- Edges an opening in the underside of a drone's right wing, so that a cover carrying the elevon servo can be screwed on from below.
- Datum: the cover's front inboard corner on its outer face; x aft, y outboard, z into the wing.
- Cover: 49 mm (x) × 64 mm (y), 1.5 mm thick. Its 2.2 × 6.5 mm tapping screws are at x = 10 and 37, y = 4 and 60.
- The 1 mm skin round it is gently curved. Its inner face rises from about z = 0.3 near the cover's front inboard corner to 2.2 near the rear outboard one. It can be bonded to.
- Servo and arm pass through with the cover. They fill x = 2 to 46, y = 11 to 54.
- An upright web stands about 4 mm behind the cover. Inside height is about 12 mm at the rear.
- Load: up to 90 N fore and aft from the servo's rod, at y = 14 and z = -5, plus ground knocks.
- 200 a year.

The skin is too thin to hold screws, so the frame puts material behind the cover's two ends, where the screws are.

It is a U, open at the front. Each leg is 15 mm wide: about 8 mm lies over the cover and the rest is bonded to the skin. The 48 mm between the legs lets the servo through. A 3 mm strip joins them at the rear. It clears the web's foot by about 0.6 mm. A 3.4 mm strip would clear it by only 0.2 mm, and a sintered part scatters by about 0.3 mm.

Its underside follows the curved skin, with 0.1 mm left for glue, while the cover's seat is flat and 0.4 mm clear at the edges. Behind the rear outboard screw the skin lies higher than the seat. Cut to the skin alone, the frame would lose up to 0.5 mm there, and the cover would bear on nothing. So the seat reaches down to z = 1.5 wherever a leg lies over the cover. At that corner it dips into the skin's opening, and is rounded to 3 mm as the opening is. Printing in PA12 powder makes both faces in one piece without tooling.

The legs are 7 mm thick above the cover. After passing the cover, the screws bite 5 mm into 1.7 mm holes. The rod's 90 N acts 18 mm inboard of the screws' middle, so each inboard screw takes about 35 N sideways. The rod also lies 7 mm below the seat, which over the 27 mm between screws adds a pull of at most 23 N. Both are small for 5 mm of thread: 35 N presses on the plastic with about 3 MPa. PA12 stands repeated removal of the cover.

The model, in build123d:

```python
"""Right servo frame. Bonded inside the lower skin round the servo cover.

The origin is on the elevon's hinge. The brief's datum lies at x = -64, y = -14, z = FLOOR; the axes run the same way."""

import functools
import math
from build123d import *

HALF_SPAN = 1600
SEAM = 0.4  # gap at the wing joints and round hatches and covers
SKIN = 1
BOND = 0.2  # glue line under the skins
STATION = 80
ROWS = [
    (190, 821, 350, 328, 71, 62),
    (201, 819, 347, 326, 70, 61),
    (214, 812, 343, 323, 68, 56),
    (230, 796, 338, 320, 64, 48),
    (250, 773, 332, 316, 60, 40),
    (274, 744, 325, 311, 52, 33),
    (302, 712, 318, 306, 44, 28),
    (331, 690, 311, 301, 37, 23),
    (361, 685, 305, 296, 31, 20),
    (392, 691, 300, 292, 26, 17),
    (424, 708, 295, 289, 23, 15),
    (456, 730, 291, 286, 21, 14),
]
TAPER = (32, 22, -3.8, -2.5, -1.6, -0.9)  # change from station to station further out
RAKE_Y, RAKE_BLEND = 1340, 40  # the leading edge sweeps back more from here on
RAKE = (69, 0, 6, 0, -1.5, -1.5)  # what that adds at the tip
REFLEX, REFLEX_FROM = 0.015, 0.6  # shares of the chord
UP, DOWN = 1, -1
RIGHT = 1
ELEVON_Y, HINGE_X = (1110, 1515), (743, 870)
STRIP_THICK = 0.5
HORN_Y = 1190
SERVO_AHEAD = 48
COVER_X, COVER_Y = (-64, -15), (-14, 50)  # servo cover, about the horn
COVER_SCREWS = [(x, y) for x in (-54, -27) for y in (-10, 46)]


@functools.cache
def row(y):
    """Nose x, tail x, nose z, tail z and the two heights at y: a cubic B-spline on ROWS, with the tip's rake."""
    k, t = divmod(abs(y) / STATION, 1)
    last = len(ROWS) - 1
    near = [ROWS[abs(i)] if abs(i) <= last else [v + d * (i - last) for v, d in zip(ROWS[last], TAPER)] for i in range(int(k) - 1, int(k) + 3)]
    weights = ((1 - t) ** 3, 3 * t ** 3 - 6 * t * t + 4, -3 * t ** 3 + 3 * t * t + 3 * t + 1, t ** 3)
    past = abs(y) - RAKE_Y
    ramp = past if past > RAKE_BLEND else max(past + RAKE_BLEND, 0) ** 2 / (4 * RAKE_BLEND)
    return [sum(w * r[c] for w, r in zip(weights, near)) / 6 + RAKE[c] * ramp / (HALF_SPAN - RAKE_Y) for c in range(6)]


def inside(x, y, side):
    """z of the upper or lower skin's inside. NACA four-digit thickness about the chord; the two skins part by a glue line."""
    nose, tail, nose_z, tail_z, above, below = row(y)
    u = max((x - nose) / (tail - nose), 0)
    full = 2.969 * math.sqrt(u) - 1.26 * u - 3.516 * u ** 2 + 2.843 * u ** 3 - 1.036 * u ** 4
    reflex = REFLEX * (tail - nose) * (max(u - REFLEX_FROM, 0) / (1 - REFLEX_FROM)) ** 2
    return nose_z + (tail_z - nose_z) * u + reflex + side * ((above if side == UP else below) * full + BOND / 4)


def slopes(x, y, side):
    return [(inside(x + dx, y + dy, side) - inside(x - dx, y - dy, side)) / 0.02 for dx, dy in ((0.01, 0), (0, 0.01))]


def surface(x, y, side, out=0.0):
    """z of the surface that lies so far outside the skin's inside (negative: inside it)."""
    return inside(x, y, side) + side * out * math.hypot(1, *slopes(x, y, side))


def steps(a, b, count):
    return [a + (b - a) * k / count for k in range(count + 1)]


def curve(points):
    return Edge.make_spline(points, parameters=list(range(len(points))))


def closed(one, other):
    """A wire along two rows of points that run the same way, closed by a line at each end."""
    return Wire([curve(one), Edge.make_line(one[-1], other[-1]), curve(other[::-1]), Edge.make_line(other[0], one[0])])


def layer(xs, ys, top, bottom):
    """The solid between two surfaces, each a (side, out), over a rectangle of the plan."""
    along, across = steps(*xs, 16), steps(*ys, max(3, round((ys[1] - ys[0]) / 30)))
    return Solid.make_loft([closed(*([Vector(x, y, surface(x, y, *face)) for x in along] for face in (top, bottom))) for y in across])


def block(xs, ys, zs):
    return Solid.make_box(*(abs(b - a) for a, b in (xs, ys, zs)), Plane((min(xs), min(ys), min(zs))))


def about(middle, width):
    return middle - width / 2, middle + width / 2


def handed(shape, hand):
    return shape if hand == RIGHT else shape.mirror(Plane.XZ)


def at(point, z_dir, x_dir=None):
    return Plane(point, x_dir=x_dir, z_dir=z_dir).location


def spot(place, *point):
    return (place * Pos(*point)).position


def hinge_x(y):
    return HINGE_X[0] + (HINGE_X[1] - HINGE_X[0]) * (y - ELEVON_Y[0]) / (ELEVON_Y[1] - ELEVON_Y[0])


def hinge_place(y, side):
    """On the elevon's hinge, which runs just under the upper skin: y along it, x aft along that side's skin."""
    ends = [Vector(hinge_x(v), v, inside(hinge_x(v), v, UP)) for v in ELEVON_Y]
    line = lambda v: ends[0] + (ends[1] - ends[0]) * ((v - ELEVON_Y[0]) / (ELEVON_Y[1] - ELEVON_Y[0]))
    sag = max(line(v).Z - inside(hinge_x(v), v, UP) for v in steps(*ELEVON_Y, 20))
    axis = (ends[1] - ends[0]).normalized()
    dx, dy = slopes(hinge_x(y) - (0 if side == UP else SERVO_AHEAD - 8), y + (0 if side == UP else 30), side)
    aft = axis.cross(Vector(-dx, -dy, 1)).normalized()
    return at(line(y) - Vector(0, 0, sag + STRIP_THICK / 2 + BOND), aft.cross(axis), aft)


HORN_PLACE = hinge_place(HORN_Y, DOWN)
COVER_MIDDLE = spot(HORN_PLACE, sum(COVER_X) / 2, sum(COVER_Y) / 2, -11)
FLOOR = -11 + surface(COVER_MIDDLE.X, COVER_MIDDLE.Y, DOWN, SKIN) - COVER_MIDDLE.Z + 0.2  # the cover's outside, below the hinge
COVER_THICK = 1.5
hand = RIGHT

top = FLOOR + COVER_THICK
skin = layer(about(COVER_MIDDLE.X, 100), about(COVER_MIDDLE.Y, 120), (DOWN, -BOND / 2), (DOWN, 6))
with BuildPart() as frame:
    add(block((COVER_X[0] + 2, COVER_X[1] + 3.4), (COVER_Y[0] - 7, COVER_Y[1] + 7), (FLOOR - 1, top + 7)))  # ends 0.6 ahead of the web's foot
    add(skin.moved(HORN_PLACE.inverse()), mode=Mode.SUBTRACT)
    with BuildSketch(Plane.XY.offset(FLOOR)):  # fills the cover's seat where the skin lies higher; rounded like the skin's opening
        with Locations((COVER_X[1], sum(COVER_Y) / 2)):
            RectangleRounded(COVER_X[1] - COVER_X[0] - 3, COVER_Y[1] - COVER_Y[0], 3, align=(Align.MAX, Align.CENTER))
    extrude(amount=COVER_THICK + 2)
    add(block((COVER_X[0] - 1, COVER_X[1] + SEAM), (COVER_Y[0] - SEAM, COVER_Y[1] + SEAM), (FLOOR - 2, top)), mode=Mode.SUBTRACT)
    add(block((COVER_X[0] - 1, COVER_X[1] + SEAM), (COVER_Y[0] + 8, COVER_Y[1] - 8), (FLOOR, top + 8)), mode=Mode.SUBTRACT)
    with Locations(*[(*p, top + 7) for p in COVER_SCREWS]):
        Hole(0.85, 10)

result = handed(frame.part, hand)
```
